Swinging half-case for the right wheel drive of a robot vacuum. Datum: motor axis, which is also the pivot, and motor face; z outboard, x toward the axle.

- Motor: 24.4 mm across, boss 6.4, two M2 screws 17 apart; runs warm.
- Inner pivot: a 28 mm saddle at z -21.3 to -19.3.
- Gear pins, 2 mm, gripped here: x 12, 24 and 37.2. Axle bush 10 x 6: x 54.7, z 1.2 to 7.2.
- Gears: 26.1 mm across at the axle, from z 11.8; up to 20 elsewhere, from z 2.4. A cover of the same outline closes the case at z 9, with two thread-forming screws 2.2: at x -9.6 on the axis, and at x 34, 14.6 mm above it.
- Tyre: ends at z -1.5, carries 27 N at worst, 0.35 N m.
- Spring: 11 N toward the axle, 30.5 mm above the motor axis, z 7.5.
- With x pointing 27.8 degrees below level, the arm must press a switch's lever, which lies 22 to 25 mm straight above the pivot with its tip at z -6.1. The housing's slot for this runs from z -10.7 to 1.2.
- 50,000 a year. Grease stays inside.

The gear centres must hold while the motor heats the part and the tyre twists it, so I use nylon with 30% glass. Motor mount, gear case and inner pivot are one moulding, which leaves no joint between them.

The sleeve round the motor is bored 24.6 mm. Outside it tapers to 27.5 mm at its end, and so turns in the saddle with about 0.2 mm a side. The case has a 2 mm floor and 1.6 mm walls. It widens to 31 mm round the axle, so that the cover on it clears the largest gear by some 0.8 mm.

The bush is pressed into a 9.92 mm seat, and the pins into 1.98 mm seats.

The spring's lug is 3 mm thick and nearly 9 mm wide at its root: 11 N x 16 mm gives about 5 MPa. The switch's fin stands at 27.8 degrees to the lug, so it points straight up when the wheel has dropped. The mould parts at the cover's seam, and steps down to the fin's top at z 0.5. A plain wall above the fin leans 0.15 mm the wrong way for that step, so the wall has a pad there, whose face stands 14.3 mm from the motor axis at the seam and 14.6 mm at the fin. The step's sides must lean 3.5 degrees to slide shut, so the pad widens with them, from the fin's 2.4 mm to 3.4 mm at the seam.

The model, in FreeCAD:

```python
"""Right wheel arm."""

import math
import FreeCAD as App
import Part
from FreeCAD import Vector

THIN = 1.6  # wall of the gear case
DRAFT = 0.6
SHUT_OFF = 3.5  # the lean of edges at which the mould's halves slide shut on each other
TIGHT = 0.04
SMALL_BOSS_D = 5
SMALL_PILOT_D = 1.8
PIN_SEAT = 1.98
LEAD_IN = 0.3  # at the mouths of seats and bores
ARM_X = 127
ARM_DROP = 27.8
WHEEL_STAGES = [(0.5, 12, 36), (0.5, 12, 36), (0.6, 12, 32), (0.7, 14, 36)]  # module, pinion, wheel
WHEEL_LEVELS = [(2.4, 5), (5.4, 8), (8.4, 11.4), (11.8, 16.3)]
PIN_FLOOR = 1
ARM_FLOOR = 2
ARM_SPLIT = 9
ARM_NOSE_R, ARM_HALF, ARM_BARREL_R = 14.3, 12.2, 15.5
ARM_SCREWS = [(-9.6, 0), (34, 14.6)]
SLEEVE_L = 21.5
LUG_R, LUG_W, LUG_T, FIN_R, FIN_T, FIN_Z = 30.5, 7, 3, 26, 2.4, 0.5  # spring lug and switch fin
AXLE_D = 6
BUSH_Z = 1.2
BUSH_L = 6
HOOD = [(107.7, -47), (137.2, -47), (137.2, -29), (146.8, -29), (146.8, 50), (139.8, 57.6), (107.7, 57.6)]  # inside of the wheel housing
WHEEL_MOTOR = dict(d=24.4, length=30.8, shaft=2, knurl=2.06, reach=6, boss=(6.4, 1.6), screw=2, pitch=17)  # size 370
SIDES = (1, -1)
WHEEL_STATIONS = [sum(m * (a + b) / 2 for m, a, b in WHEEL_STAGES[:k]) for k in range(5)]
ARM_L = WHEEL_STATIONS[-1]
ORIGIN, UP = Vector(0, 0, 0), Vector(0, 0, 1)


def prism(x0, y0, x1, y1, z0, z1, draft_x=DRAFT, draft_y=DRAFT):
    """The rectangle at z0, extruded to z1. Its sides narrow on the way by the drafts, and widen by negative ones."""
    dx, dy = (abs(z1 - z0) * math.tan(math.radians(draft)) for draft in (draft_x, draft_y))
    low, high = (x0, y0, x1, y1), (x0 + dx, y0 + dy, x1 - dx, y1 - dy)
    if z1 < z0:
        low, high = high, low
    # the wedge tapers along y, so it is stood up
    wedge = Part.makeWedge(low[0], min(z0, z1), -low[3], -high[3], high[0],
                           low[2], max(z0, z1), -low[1], -high[1], high[2])
    return wedge.rotated(ORIGIN, Vector(1, 0, 0), 90)


def post(d, z0, z1, draft=DRAFT, at=(0, 0), start=0, span=360):
    """A round boss or hole of diameter d at z0, or a sector of one."""
    height = abs(z1 - z0)
    low, high = d / 2, d / 2 - height * math.tan(math.radians(draft))
    if z1 < z0:
        low, high = high, low
    base = Vector(at[0], at[1], min(z0, z1))
    return Part.makeCone(low, high, height, base, UP, span).rotated(base, UP, start)


def bore(d, z0, z1, at=(0, 0)):
    return Part.makeCylinder(d / 2, z1 - z0, Vector(at[0], at[1], z0))


def seat(d, mouth, floor, at=(0, 0)):
    """A bore with a lead-in at its mouth."""
    lead = Part.makeCone(d / 2, d / 2 + LEAD_IN, LEAD_IN, Vector(at[0], at[1], mouth - LEAD_IN))
    return bore(d, floor, mouth - LEAD_IN, at).fuse(lead)


def arm_body(less, floor, nose_floor, draft):
    half = ARM_HALF - less
    nose = post(2 * (ARM_NOSE_R - less), ARM_SPLIT, nose_floor, draft)
    middle = prism(0, -half, ARM_L, half, ARM_SPLIT, floor, 0, draft)
    barrel = post(2 * (ARM_BARREL_R - less), ARM_SPLIT, floor, draft, (ARM_L, 0), 180)  # seam inside the middle
    return nose.multiFuse([middle, barrel]).removeSplitter()


def arm_ear():
    x, y = ARM_SCREWS[1]
    r = 2.7
    middle = prism(x - r, y - 1.2, x + r, y, ARM_SPLIT, 2, DRAFT, 0)
    ends = [post(2 * r, ARM_SPLIT, 2, at=(x, y), span=180),
            post(2 * r, ARM_SPLIT, 2, at=(x, y - 1.2), start=180, span=180)]
    return middle.multiFuse(ends).removeSplitter()


def motor_holes(motor, z0, z1):
    """Pilot for a motor's boss, and holes for its two face screws."""
    return [bore(motor["boss"][0] + 0.1, z0, z1)] + [bore(motor["screw"] + 0.3, z0, z1, (0, s * motor["pitch"] / 2)) for s in SIDES]


def make_lug():
    lug, y0, y1 = LUG_W / 2, ARM_NOSE_R - 2, LUG_R + 3.2
    z = ARM_SPLIT - LUG_T
    points = [Vector(-lug - 1, y0, z), Vector(lug + 1, y0, z), Vector(lug, y1, z), Vector(-lug, y1, z)]
    solid = Part.Face(Part.makePolygon(points + points[:1])).extrude(Vector(0, 0, LUG_T))
    corners = [e for e in solid.Edges
               if e.CenterOfMass.y > y1 - 0.01 and abs(e.CenterOfMass.z - z - LUG_T / 2) < 0.01]
    return solid.makeFillet(2, corners)


def make_fin():
    half, r, y0, z1 = FIN_T / 2, 0.6, ARM_NOSE_R - 1.5, -10
    x, y = half - r, FIN_R - r
    wide = prism(-half, y0, half, y, FIN_Z, z1, DRAFT, 0)
    long = prism(-x, y0, x, FIN_R, FIN_Z, z1, 0, DRAFT)
    corners = [post(2 * r, FIN_Z, z1, at=(x, y), span=90),
               post(2 * r, FIN_Z, z1, at=(-x, y), start=90, span=90)]
    return wide.multiFuse([long] + corners).removeSplitter().rotated(ORIGIN, UP, ARM_DROP)


def make_wheel_arm():
    axle, pins = (ARM_L, 0), [(x, 0) for x in WHEEL_STATIONS[1:4]]

    arm = arm_body(0, 0, -SLEEVE_L, 1)  # the sleeve round the motor is the inner trunnion
    key = prism(-1.2, ARM_NOSE_R - 2, 1.2, ARM_NOSE_R + 1.3, ARM_SPLIT - 1, HOOD[0][0] + 0.3 - ARM_X)
    # pad above the fin, where the mould's parting steps down to it
    pad = prism(-FIN_T / 2, ARM_NOSE_R - 1.5, FIN_T / 2, FIN_R, FIN_Z, ARM_SPLIT, -SHUT_OFF, -SHUT_OFF)
    pad = post(2 * ARM_NOSE_R, ARM_SPLIT, FIN_Z, -2).common(pad.rotated(ORIGIN, UP, ARM_DROP))
    for piece in (arm_ear(), make_lug(), key, make_fin(), pad):
        arm = arm.fuse(piece).removeSplitter()

    # the hollow is rounded where its floor meets its walls
    hollow = arm_body(THIN, ARM_FLOOR, ARM_FLOOR, DRAFT)
    hollow = hollow.makeFillet(THIN / 2, [e for e in hollow.Edges if abs(e.CenterOfMass.z - ARM_FLOOR) < 0.001])
    arm = arm.cut(hollow).cut(post(WHEEL_MOTOR["d"] + 0.2, 0, -SLEEVE_L - 1, -DRAFT))

    bosses = [post(SMALL_BOSS_D - 0.2, ARM_SPLIT, 1, -DRAFT, ARM_SCREWS[0]), post(13.4, 1, BUSH_Z + BUSH_L, at=axle)]
    bosses += [post(4.2, 1, low - 0.15, at=at) for at, (low, _) in zip(pins, WHEEL_LEVELS)]
    arm = arm.multiFuse(bosses).removeSplitter()

    holes = [seat(10 - 2 * TIGHT, BUSH_Z + BUSH_L, BUSH_Z, axle), bore(AXLE_D + 0.6, -1, ARM_SPLIT, axle), bore(2.6, 0, ARM_SPLIT, (0, LUG_R))]
    holes += motor_holes(WHEEL_MOTOR, -1, ARM_FLOOR + 0.1)
    holes += [post(SMALL_PILOT_D, ARM_SPLIT, 2, at=at) for at in ARM_SCREWS]
    holes += [seat(PIN_SEAT, low - 0.15, PIN_FLOOR, at) for at, (low, _) in zip(pins, WHEEL_LEVELS)]
    for hole in holes:
        arm = arm.cut(hole)
    return arm.removeSplitter()


part = make_wheel_arm()

result = part.mirror(ORIGIN, Vector(0, 1, 0))
Part.show(result)
```
